- Closes the encoder at the rear of a servo motor and carries its two cable sockets. 12,000 a year.
- Datum: the cap's joint face; z runs rearward, y up, from the shaft axis.
- Motor side: spigot 70.94 mm across, 3 mm high; a 1 mm gasket to be squeezed to 0.8 mm; M3 threads at (40, -23) mm and its quarter turns.
- Inside: plugs and folded leads reach 18 mm behind the joint.
- Encoder socket, entering from above: flange 22 mm square, four M2.5 screws 16.4 mm apart, body 13.6 mm.
- Battery socket beside it: flange 19 × 22 mm, two M2.5 screws on a diagonal of 13 × 16.4 mm, body 8.6 mm.
- Room: 50 mm behind the joint.
- IP65, about 90 °C, knocks in service.
- The foundry's pressure dies take no wall over 7 mm.

Both sockets need one flat sealing face with blind threads, so the cap carries a pad on top, milled at 44.5 mm above the axis. The metal under it is about 10 mm thick or more. That rules out the pressure dies, and the cap is cast in A356 in a gravity die.

The 22 mm socket flange sets the length: centred 13 mm behind the joint, it ends at 24 mm, and the cap is 24.5 mm long. A 3 mm crown leaves 21.5 mm inside for the leads. The pad runs from x = -29 to 18.5 mm. It is off centre because the screw at (23, 40) mm needs room for its head.

The turned bore is 71 mm and stops 2.2 mm deep on the 3 mm spigot. Metal therefore sets the gasket at 0.8 mm, however hard the screws are tightened. Four ears with a 4.5 mm rim take the M3 screws outside the seal.

CAD program (CadQuery, mm):

```python
"""Encoder cap."""

import math
import cadquery as cq

STOCK, CORE_DRAFT = 1, 2  # on cast faces that are machined; degrees on cores
LEAD_IN = 0.5
PITCH = {2.5: 0.45, 3: 0.5, 4: 0.7, 5: 0.8, 6: 1, 8: 1.25, 10: 1.5}
TAP_DRILL = {2.5: 2.05, 3: 2.5, 4: 3.3, 5: 4.2, 6: 5, 8: 6.8, 10: 8.5}
CLEAR = {2.5: 2.9, 3: 3.4, 4: 4.5, 5: 5.5, 6: 6.6, 10: 11}
DRILL_POINT = 140
GASKET = 0.8
CHANNEL_R = 62
SEAT_R = 39.5
SEAT_SPIGOT_R = 35.5
SEAT_SPIGOT_L = 3
CAP_SCREW = 3
CAP_SCREW_AT = (40, -23)
EAR_CENTRE, EAR_SIZE, EAR_R = (35.5, -19), (18, 18), 3
CAP_L, CAP_R, CAP_RIM, CAP_WALL = 24.5, 39, 4.5, 3
CAP_PAD_X, CAP_PAD_TOP = (-29, 18.5), 44.5
SOCKET_AT, SOCKET_SCREW, SOCKET_TAP = 13, 2.5, 5.5
SIGNAL_X = -15
SIGNAL_PITCH = 16.4
SIGNAL_HOLE = 14
BACKUP_X = 8
BACKUP_PITCH = (13, 16.4)
BACKUP_HOLE = 9


def pinwheel(x, y):
    """A point and its three copies at quarter turns."""
    return [(x, y), (-y, x), (-x, -y), (y, -x)]


def corners(x, y, across, along):
    return [(x + i * across / 2, y + j * along / 2) for i, j in ((-1, -1), (1, -1), (1, 1), (-1, 1))]


def lean(length, draft):
    return length * math.tan(math.radians(draft))


def drill_depth(size, depth):
    """Full diameter of the tap drill: three pitches past the thread."""
    return depth + 3 * PITCH[size]


def point_length(diameter):
    return diameter / 2 / math.tan(math.radians(DRILL_POINT / 2))


CAP_SCREWS = pinwheel(*CAP_SCREW_AT)
SIGNAL_HOLES = corners(SIGNAL_X, SOCKET_AT, SIGNAL_PITCH, SIGNAL_PITCH)
BACKUP_HOLES = corners(BACKUP_X, SOCKET_AT, *BACKUP_PITCH)[::2]


def turned(profile):
    """A profile revolved about z."""
    return cq.Workplane("XZ").polyline(profile).close().revolve(360, (0, 0, 0), (0, 1, 0))


def tapped(size, depth):
    """A blind tapped hole that runs down from z = 0."""
    core, end = TAP_DRILL[size], drill_depth(size, depth)
    return turned([(0, 0), (0, -end - point_length(core)), (core / 2, -end), (core / 2, -depth), (size / 2, -depth), (size / 2, 0)])


def cored(radius, mouth, floor):
    """The cast wall of a bore that is turned later, from its mouth to its floor."""
    return [(radius - STOCK, mouth), (radius - STOCK - lean(abs(floor - mouth), CORE_DRAFT), floor)]


def level(z):
    return cq.Workplane("XY", origin=(0, 0, z))


def top_plane(y):
    """A plane that looks up; its sketch's y runs to the front."""
    return cq.Workplane(cq.Plane((0, y, 0), (1, 0, 0), (0, 1, 0)))


def rounded(width, height, radius):
    return cq.Sketch().rect(width, height).vertices().fillet(radius)


def ears():
    """The four ears through which the encoder cap is screwed on."""
    return (
        level(-STOCK)
        .pushPoints(pinwheel(*EAR_CENTRE))
        .placeSketch(rounded(*EAR_SIZE, EAR_R))
        .extrude(CAP_RIM + STOCK, taper=2.2)
    )


CAP_STOP = SEAT_SPIGOT_L - GASKET  # the cap stops on the spigot's tip, which sets the gasket's squeeze
CAP_BORE = [(SEAT_SPIGOT_R + LEAD_IN, 0), (SEAT_SPIGOT_R, LEAD_IN), (SEAT_SPIGOT_R, CAP_STOP)]
SOCKET_WAYS = ((SIGNAL_X, SIGNAL_HOLE), (BACKUP_X, BACKUP_HOLE))


def cap_room():
    room = turned([(0, -STOCK), *cored(SEAT_SPIGOT_R, -STOCK, CAP_L - CAP_WALL), (0, CAP_L - CAP_WALL)])
    return room.faces(">Z").edges().fillet(1.5)


def cap_casting():
    """The encoder cap, cast with stock on its machined faces."""
    body = turned([(0, -STOCK), (SEAT_R + 0.2, -STOCK), (SEAT_R, CAP_RIM), (CAP_R, CAP_RIM), (CAP_R - 0.5, CAP_L), (0, CAP_L)])
    body = body.faces(">Z").edges().fillet(1.5)
    high = CAP_PAD_TOP + STOCK + lean(CAP_L, 1) - 18
    pad = (
        level(-STOCK)
        .pushPoints([(sum(CAP_PAD_X) / 2, 18 + high / 2)])
        .placeSketch(rounded(CAP_PAD_X[1] - CAP_PAD_X[0], high, 1))
        .extrude(CAP_L + STOCK, taper=1)
    )
    return body.union(ears()).union(pad).cut(cap_room())


cap = (
    cap_casting()
    .cut(turned([(0, -2 * STOCK), (CHANNEL_R, -2 * STOCK), (CHANNEL_R, 0), *CAP_BORE, (0, CAP_STOP)]))
    .cut(cq.Workplane("XY").box(2 * CAP_R, 2, CAP_L + 2).translate((0, CAP_PAD_TOP + 1, CAP_L / 2)))
    .cut(level(0).pushPoints(CAP_SCREWS).circle(CLEAR[CAP_SCREW] / 2).extrude(CAP_RIM))
)
for x, diameter in SOCKET_WAYS:
    cap = cap.cut(top_plane(CAP_PAD_TOP).center(x, -SOCKET_AT).circle(diameter / 2).extrude(-CAP_PAD_TOP / 2))

socket_tap = tapped(SOCKET_SCREW, SOCKET_TAP).val()
cap = cap.cut(
    top_plane(CAP_PAD_TOP)
    .pushPoints([(x, -z) for x, z in SIGNAL_HOLES + BACKUP_HOLES])
    .eachpoint(lambda loc: socket_tap.moved(loc), True)
)

result = cap
```
